- Replaceable sealing skirt of a suction cup that lifts oily steel and aluminium sheet.
- It fits a rigid dish. Datum: the underside of the dish's top edge, which is 160 mm across.
- Just below the datum is a groove 152 mm in diameter and 4 mm high. From there a cone widens to 208 mm, 42 mm below the datum.
- The sheet's surface is 54 mm below the datum.
- Vacuum inside reaches -82 kPa. The dish alone provides the holding area.
- Fitted and removed by hand, with no tools or glue.
- Outer diameter: 250 mm at most.
- 2,400 a year, plus spares.

Oil rules out natural rubber, so the skirt is nitrile at 55 Shore A, soft enough to follow the sheet and to stretch by hand. It is pressed in a two-part mould.

The shape follows the dish: a 4 mm band for the groove, then a cone out to a 230 mm lip, 54 mm high in all. The dish backs the cone, and the vacuum presses the rubber onto it. Only the last 10 mm or so of height is free to flex and seal.

The rubber is 4.4 mm thick measured along the radius, about 3.5 mm square to the cone. That makes the band 151.2 mm inside, 0.8 mm under the groove, so it grips without glue. To change it, the band is pulled down over the 208 mm rim, a stretch of 38 per cent.

The part in CadQuery (millimetres):

```python
"""Cup. The skirt, with its top edge at z = 0. It is a little smaller than the dish, and the vacuum presses it on."""

import cadquery as cq

CUP_D, CUP_H, CUP_RIM, SKIRT_H = 230, 65, 2.5, 50
DISC_D, DISC_T = 160, 11
LIP_W, SKIRT_STRETCH = 4, 0.4

lip, inside = DISC_T - CUP_H, LIP_W + SKIRT_STRETCH
outside = [(DISC_D / 2, 0), (DISC_D / 2, lip + SKIRT_H), (CUP_D / 2, lip + CUP_RIM), (CUP_D / 2, lip)]
cup = (
    cq.Workplane("XZ")
    .polyline(outside + [(r - inside, z) for r, z in reversed(outside)])
    .close()
    .revolve(360, (0, 0), (0, 1))
)

result = cup
```
